Each axis of a nanopositioner has a piezo column, 5 mm square and 29.3 mm long, that grows 15 µm; this part must turn that into at least 100 µm between a fixed frame and a moving table, without bending the ceramic. With the column's centre as datum and its axis along Y, M2 screws hold the part at (−8.3, ±2.2) mm to the frame and (8.3, ±2.2) mm to the table, and must leave play for centring the table by 0.4 mm either way. A spring pulls the two sides apart with 19 N, and overload can shift the table 0.26 mm from its middle. The room is a trench 36 mm long and 11.5 mm wide, crossed by a bed 22 by 9.4 mm for the fixings; 800 are needed a year.

A symmetric rhombus loads the column along its axis only. Its end blocks are pushed apart, four slanted arms straighten, and the two feet draw together.

The arms rise 1.35 mm over 13.15 mm, a geometric gain of 9.7. Losses in the hinges leave an estimated 7.6, so 15 µm gives 114 µm.

Each arm is 1.6 mm thick, with a hinge 0.25 mm thick and 1 mm long at both ends. Overload strains these hinges hard, which calls for hardened 420 steel. Wire cutting shapes it after hardening and grinding, and keeps the whole part to one straight profile, 5 mm thick.

The seats are 5.3 mm wide: with 0.15 mm corner radii, that leaves a full 5 mm flat for the column. Holes of 2.4 mm round the M2 screws give each foot 0.2 mm of play either way, 0.4 mm for the pair. Overall it measures 35.1 x 21 mm.

The model, in build123d:

```python
"""Amplifier. Its lower face is at z = 0, so the column's centre lies at (0, 0, 2.5)."""

from math import atan2, degrees, hypot
from build123d import *

ROOT_R = 0.15
STACK_W = 5
STACK_L = 18
SPACER_L, SHIM_T = 5.5, 0.3  # the shim is picked in steps of 0.02 to suit the column as cured, and goes in dry
SEAT_Y = STACK_L / 2 + SPACER_L + SHIM_T / 2
SEAT_DEPTH, END_W, END_L, WAIST_W = 0.5, 8.6, 2.9, 2
ARM_X, ARM_RISE, ARM_W, HINGE_T, HINGE_L = 3.5, 1.35, 1.6, 0.25, 1
LUG_X, LUG_L, LUG_W, LUG_BEVEL, LUG_PITCH = 8.3, 4.4, 8.4, 1.2, 4.4
LUG_HOLE = 2.4  # the play in these holes centres the axis, one to one, by up to 0.4 either way
CORNERS = [(x, y) for x in (-1, 1) for y in (-1, 1)]
LUGS = [(x * LUG_X, y * LUG_PITCH / 2) for x, y in CORNERS]


def span(x0, x1, y0, y1, mode=Mode.ADD):
    """A rectangle between two x and two y."""
    with Locations(((x0 + x1) / 2, (y0 + y1) / 2)):
        Rectangle(x1 - x0, y1 - y0, mode=mode)


def amplifier_outline():
    """Two end blocks and two feet, joined by four slanted arms with a hinge at each end, before the corners are rounded."""
    root, waist = SEAT_Y - SEAT_DEPTH, WAIST_W / 2
    length, slant = hypot(ARM_RISE, root - waist), degrees(atan2(ARM_RISE, root - waist))
    with BuildSketch() as sketch:
        span(LUG_X - LUG_L / 2, LUG_X + LUG_L / 2, 0, LUG_W / 2)
        chamfer(sketch.vertices().sort_by_distance((0, 0, 0))[-1], LUG_BEVEL)
        span(ARM_X + ARM_RISE - ARM_W / 2, LUG_X, 0, waist)
        with Locations(Location((ARM_X + ARM_RISE / 2, (root + waist) / 2), slant)):
            Rectangle(HINGE_T, length + HINGE_L)
            Rectangle(ARM_W, length - 2 * HINGE_L)
        span(0, END_W / 2, root, SEAT_Y + END_L)
        span(0, STACK_W / 2 + ROOT_R, root, SEAT_Y, Mode.SUBTRACT)
        mirror(about=Plane.XZ)
        mirror(about=Plane.YZ)
    return sketch.sketch


with BuildPart() as amplifier:
    with BuildSketch() as outline:
        add(amplifier_outline())
        fillet(outline.vertices(), ROOT_R)
    extrude(amount=STACK_W)
    with Locations(*LUGS):
        Hole(LUG_HOLE / 2)

result = amplifier.part
```
